- One of two parallel bars that keep a gripper jaw square to its object while a driven link swings it open.
- Datum: the pin in the gripper's body. The jaw's pin is 156 mm away, the same as on the driven link. Both pins are 8 mm; the bar turns on them through 75°. The jaw's pin is 30 mm long and reaches 7.06 mm into each of the two bars.
- 50 mm from the body's pin, a cross-piece with an 8.04 mm peg is pressed in, to tie the two bars together.
- Sideways room: 8.4 mm, between a sliding nut and the gripper's cheek. The opposite finger's bars come within 28 mm, axis to axis, when shut. Wide open, the edge of the driven link's crank comes within 10 mm of the bar's axis.
- Load: up to 3.0 kN of pull, when the wide-open jaws grip at their tips with the drive at its peak.
- Outdoors, mud, washing down.
- Four in each gripper, 120 a year.

Pull is the only real load, so a straight flat bar will do. I cut it by laser from 7.94 mm stainless sheet, which fills the room but for 0.4 mm and needs no paint on faces that rub. Such sheet can be rolled thicker than that allows, and the bars would jam, so I take only sheet that measures 8.1 mm at most.

The bar is 18 mm wide with full round ends. Beside a pin hole that leaves (18 - 8.03) × 7.94 = 79 mm², so 3.0 kN gives 38 MPa. The jaw's pin, on its 7.06 mm, bears with 53 MPa. Facing bars stay 10 mm apart when the jaws are shut. Wide open, the link's crank clears the bar by 1 mm.

What matters is the distance between the holes. If it differs from the link's 156 mm, the jaws toe in or out. A laser's holes may lie 0.1 mm off, and a reamer would only follow them. The laser therefore cuts just the outline, and all three holes are drilled and reamed in one clamping on a mill, the end holes 156 ± 0.02 mm apart. These are reamed to 8.03 mm, for a close running fit. The third hole is reamed to 8.0 mm and takes the peg with 0.04 mm of interference. The bar is the same from both sides, so one part serves all four places.

The model, in build123d:

```python
"""Jaw strap."""

import functools
import math
from build123d import *

T8 = 7.94
UP = (0, 0, 1)


def polar(radius, angle, centre=(0, 0)):
    return centre[0] + radius * math.cos(math.radians(angle)), centre[1] + radius * math.sin(math.radians(angle))


LINK_L = 156
PIN_EYE = 8.03
STRAP_TIE, STRAP_TIE_D = 50, 8


def discs(d, *centres):
    with BuildSketch(mode=Mode.PRIVATE) as sketch:
        with Locations(*centres or [(0, 0)]):
            Circle(d / 2)
    return sketch.sketch


def slot(a, b, d, d_end=None):
    """Two round ends and their common tangents."""
    r0, r1 = d / 2, (d_end or d) / 2
    way, open_by = math.degrees(math.atan2(b[1] - a[1], b[0] - a[0])), math.degrees(math.acos((r0 - r1) / math.dist(a, b)))
    with BuildSketch(mode=Mode.PRIVATE) as sketch:
        with BuildLine():
            first = ThreePointArc(polar(r0, way + open_by, a), polar(r0, way + 180, a), polar(r0, way - open_by, a))
            second = ThreePointArc(polar(r1, way - open_by, b), polar(r1, way, b), polar(r1, way + open_by, b))
            Line(first @ 1, second @ 0)
            Line(second @ 1, first @ 0)
        make_face()
    return sketch.sketch


def upright(sketch, z0, z1, mode=Mode.ADD):
    """Extrudes a sketch in (x, y) from z0 to z1."""
    extrude(Plane.XY.offset(z0) * sketch, z1 - z0, dir=UP, mode=mode)


@functools.cache
def make_jaw_strap():
    with BuildPart() as strap:
        upright(slot((0, 0), (LINK_L, 0), 18) - discs(PIN_EYE, (0, 0), (LINK_L, 0)) - discs(STRAP_TIE_D, (STRAP_TIE, 0)), 0, T8)
    return strap.part


result = make_jaw_strap()
```
